- Fixes the driven end of a ball screw: 1,080 N either way, plus 2 kN on a bumper.
- Positions: right and up from the screw's axis; depth from the front face.
- Two bearings, 28 outside, depth 2 to 18, clamped from the front by a retainer with M3 screws at ±12.5, ±12.5.
- Behind them, a 17 × 23 × 3 lip seal on a 17 collar that ends at depth 24.
- Locknut, 22 hexagon, to depth 32. Coupling, 32 across, depth 33 to 63; clamp screws at 38 and 58, 11 off the axis. All need tools in place.
- Base: seat 23.5 below, bounded at +27 by a wall that rises to +8.5; M5 at −24.5 and +22 (depth 11), −27.5 (depth 54); 4 mm dowels at +6.5 and −33.5 (depth 11).
- Motor plate at depth 71.5: M4 at (−26.5, ±16), (−35.5, ±9); dowels at (−35.5, ±18).
- Left flank at −40.5: sensor, M3 at heights −4.5 and +14.5, depth 6.
- Bumper: M3 at (−30.5, +15).
- 1,000 a year.

Bearings, motor plate and base must all agree, so one block of 6061-T6 holds them, milled all over. The front wall is 22 mm thick. A 28 mm bore, 18 deep, takes the bearing pair against a shoulder 4 mm thick, opened to 21 mm so that it clears the turning collar. The seal's seat is cut into that shoulder from behind.

Behind the front wall a 24 mm window gives a spanner and a hex key their way to the locknut and the first clamp screw. A low web, up to 10.5 mm high, ties the two walls together under it. The rear wall hoods the coupling with 3 mm of room, but stops near the axis. The right side stays open, and the second clamp screw is reached from that side, over the base's wall.

For the base's dowels I ream one round hole and mill one slot, so that the spacing of the pair can't bind. The motor plate's two dowels are pressed into reamed holes.

The part in CadQuery (millimetres):

```python
"""Drive housing. The screw's axis lies at x = 20.5, z = 33; x runs right, z up, and y is the depth from the front face."""

import math
import cadquery as cq

PITCH = {3: 0.5, 4: 0.7, 5: 0.8, 12: 1.5}
CLEARANCE = {3: 3.4, 4: 4.5, 5: 5.5}  # ISO 273, medium
COUNTERBORE = {3: 6.5, 4: 8, 5: 9.5}
DRILL_POINT = 140
RUN_OUT = 3  # pitches of drilled hole under a blind thread
BREAK = 0.3  # chamfer on small mouths and on edges
LEAD_IN = 0.5  # chamfer on seats, pilots and shaft ends
DOWEL_L = 10
DOWEL_PRESS, DOWEL_SLIP = 3.98, 4.02  # stock reamers for the pressed half and for the free one
DOWEL_FLOAT = 1  # of each pair, one dowel meets a slot that is this much longer than wide
DOWEL_ROOM = 6  # depth of the hole that slips over a dowel
REAM_ROOM = 1  # drilled hole under a reamed one
PILOT_UNDER = 0.2  # its drill is this much under the nominal size
SCREW_X = 20.5
SCREW_Z = 33
STROKE, OVERTRAVEL = 500, 10  # the rated stroke, and on to each bumper
BASE_L = 737
RAIL_Z = 13
SEAT_Z = 9.5
GUIDE_H = 30
CARRIAGE_L = 88
DECK_T = 10
JOURNAL_D = 12
BEARING_W = 8
FIXED_BEARING = (JOURNAL_D, 17.1, 23.5, 28)  # 7001, two back to back
BLOCK_LEFT, BLOCK_RIGHT, BLOCK_TOP, FOOT_RIGHT, FOOT_TOP = -20, 37.5, 56, 47, 26.5
IDLE_T, FRONT_T, WINDOW_L = 18, 22, 24
WEB_TOP, WEB_R = 20, 8.5  # a low web ties its two walls together
BAY_R, HOOD_RIGHT = 19, 21  # the rear wall hoods the coupling, and is open to the right
SHOULDER_D = 21  # in housing and retainer, between the bearings and each seal
HOLD_X = -4
FOOT_X = 42.5
REAR_HOLD = (-7, 54)
HOLD_SINK = 5
HOUSING_DOWEL_X = (27, -13)  # round hole, slot
RETAINER_HOLES = 25
RETAINER_THREAD = 8
SPIGOT_L = 2.5
CLAMP_GAP = 0.5  # the flange stands clear, so that its screws squeeze even the narrowest pair of outer rings
SEAL_D, SEAL_T = 23, 3  # lip seal G 17x23x3, on each side of the bearings
PLATE_GAP = 0.5  # the motor plate seats on the housing alone, this far beyond the base's end
PLATE_SCREWS = [(-6, 17), (-15, 24), (-15, 42), (-6, 49)]
PLATE_THREAD = 8
PLATE_DOWELS = [(-15, 15), (-15, 51)]  # both holes are round here; the motor plate has a round hole and a slot
BUMPER_X = -10
BUMPER_L = 20
BUMPER_THREAD = 6.5
SENSOR_Z, SENSOR_SPAN, SENSOR_BACK, SENSOR_THREAD = 38, 19, 7, 6  # M3 holes, SENSOR_BACK behind the beam
SENSOR_RUN_OUT = 2  # pitches under their threads, which leaves a wall to the bumper's
BEAM_OUT = 1  # the beam stands this far before its block's face
DECK_Z = RAIL_Z + GUIDE_H
BUMPER_AT = (BUMPER_X, DECK_Z + DECK_T / 2)
HOUSING_Y = IDLE_T + 2 * (BUMPER_L + OVERTRAVEL) + STROKE + CARRIAGE_L
PLATE_Y = BASE_L + PLATE_GAP
HOUSING_L = PLATE_Y - HOUSING_Y
FIXED_DEPTH = round(SPIGOT_L - CLAMP_GAP) + 2 * BEARING_W
SENSOR_INSET = SENSOR_BACK - BEAM_OUT


def grid(x, y, across, along):
    return [(x + i * across / 2, y + j * along / 2) for i, j in ((-1, -1), (1, -1), (1, 1), (-1, 1))]


HOUSING_HOLDS, HOUSING_FOOT = [(HOLD_X, FRONT_T / 2), REAR_HOLD], [(FOOT_X, FRONT_T / 2)]
HOUSING_DOWELS = [(x, FRONT_T / 2) for x in HOUSING_DOWEL_X]
RETAINER_SCREWS = grid(SCREW_X, SCREW_Z, RETAINER_HOLES, RETAINER_HOLES)
SENSOR_HEIGHTS = [SENSOR_Z + side * SENSOR_SPAN / 2 for side in (-1, 1)]
HOUSING_OUTLINE = [
    (BLOCK_LEFT, SEAT_Z),
    (FOOT_RIGHT, SEAT_Z),
    (FOOT_RIGHT, FOOT_TOP),
    (BLOCK_RIGHT, FOOT_TOP),
    (BLOCK_RIGHT, BLOCK_TOP),
    (BLOCK_LEFT, BLOCK_TOP),
]


def from_near(y, spots):
    return [cq.Location((x, y, z), (90, 0, 0)) for x, z in spots]


def from_far(y, spots):
    return [cq.Location((x, y, z), (-90, 0, 0)) for x, z in spots]


def from_below(z, spots):
    return [cq.Location((x, y, z), (180, 0, 0)) for x, y in spots]


def sensor_holes(y):
    return [cq.Location((BLOCK_LEFT, y, z), (0, -90, 0)) for z in SENSOR_HEIGHTS]


def point_length(d):
    return d / 2 / math.tan(math.radians(DRILL_POINT / 2))


def drilled_and_bored(places, d, depth, drill, drill_depth):
    """Cutters for holes with a broken mouth, over a deeper drilled hole."""
    cutter = (
        cq.Workplane("XZ")
        .polyline(
            [
                (0, 0),
                (d / 2 + BREAK, 0),
                (d / 2, -BREAK),
                (d / 2, -depth),
                (drill / 2, -depth),
                (drill / 2, -drill_depth),
                (0, -drill_depth - point_length(drill)),
            ]
        )
        .close()
        .revolve()
        .val()
    )
    return cq.Workplane("XY").pushPoints(places).eachpoint(lambda place: cutter.moved(place), True)


def tapped(places, m, depth, run_out=RUN_OUT):
    return drilled_and_bored(places, m, depth, m - PITCH[m], depth + run_out * PITCH[m])


def reamed(places, d, depth):
    return drilled_and_bored(places, d, depth, round(d) - PILOT_UNDER, depth + REAM_ROOM)


def slotted(x, y, z, depth):
    """A dowel's slot up from z, along x, with a lead-in."""
    plane = cq.Workplane("XY", origin=(x, y, z))
    mouth = DOWEL_SLIP + 2 * BREAK
    lead_in = (
        cq.Workplane("XY", origin=(x, y, z))
        .slot2D(DOWEL_FLOAT + mouth, mouth)
        .workplane(offset=BREAK)
        .slot2D(DOWEL_FLOAT + DOWEL_SLIP, DOWEL_SLIP)
        .loft()
    )
    return plane.slot2D(DOWEL_FLOAT + DOWEL_SLIP, DOWEL_SLIP).extrude(depth).union(lead_in)


housing = cq.Workplane("XZ").polyline(HOUSING_OUTLINE).close().extrude(-FRONT_T)
housing = housing.union(
    cq.Workplane("XY", origin=(BLOCK_LEFT, FRONT_T, SEAT_Z)).box(
        HOOD_RIGHT - BLOCK_LEFT, HOUSING_L - FRONT_T, BLOCK_TOP - SEAT_Z, centered=False
    )
)
window = (
    cq.Workplane("XY", origin=(BLOCK_LEFT, FRONT_T, WEB_TOP))
    .box(HOOD_RIGHT - BLOCK_LEFT, WINDOW_L, BLOCK_TOP - WEB_TOP, centered=False)
    .edges("|X and <Z")
    .fillet(WEB_R)
)
housing = housing.cut(window)

# along the screw: the bearings' seat, the shoulder, the rear seal's seat, and room for the locknut and the coupling
bearing_r, seal_r = FIXED_BEARING[3] / 2, SEAL_D / 2
bore = (
    cq.Workplane("XY", origin=(SCREW_X, 0, SCREW_Z))
    .polyline(
        [
            (0, 0),
            (bearing_r + LEAD_IN, 0),
            (bearing_r, LEAD_IN),
            (bearing_r, FIXED_DEPTH),
            (SHOULDER_D / 2, FIXED_DEPTH),
            (SHOULDER_D / 2, FRONT_T - SEAL_T),
            (seal_r, FRONT_T - SEAL_T),
            (seal_r, FRONT_T - LEAD_IN),
            (seal_r + LEAD_IN, FRONT_T),
            (BAY_R, FRONT_T),
            (BAY_R, HOUSING_L),
            (0, HOUSING_L),
        ]
    )
    .close()
    .revolve()
)
housing = housing.cut(bore)

housing = (
    housing.cut(tapped(from_near(0, RETAINER_SCREWS), 3, RETAINER_THREAD))
    .cut(tapped(from_near(0, [BUMPER_AT]), 3, BUMPER_THREAD))
    .cut(tapped(from_far(HOUSING_L, PLATE_SCREWS), 4, PLATE_THREAD))
    .cut(reamed(from_far(HOUSING_L, PLATE_DOWELS), DOWEL_PRESS, DOWEL_L / 2))
    .cut(reamed(from_below(SEAT_Z, HOUSING_DOWELS[:1]), DOWEL_SLIP, DOWEL_ROOM))
    .cut(slotted(*HOUSING_DOWELS[1], SEAT_Z, DOWEL_ROOM))
    .cut(tapped(sensor_holes(SENSOR_INSET), 3, SENSOR_THREAD, run_out=SENSOR_RUN_OUT))
)

# holes for the screws to the base
housing = (
    housing.copyWorkplane(cq.Workplane("XY", origin=(0, 0, BLOCK_TOP)))
    .pushPoints(HOUSING_HOLDS)
    .cboreHole(CLEARANCE[5], COUNTERBORE[5], HOLD_SINK, BLOCK_TOP - SEAT_Z)
    .copyWorkplane(cq.Workplane("XY", origin=(0, 0, FOOT_TOP)))
    .pushPoints(HOUSING_FOOT)
    .hole(CLEARANCE[5], FOOT_TOP - SEAT_Z)
)

result = housing
```
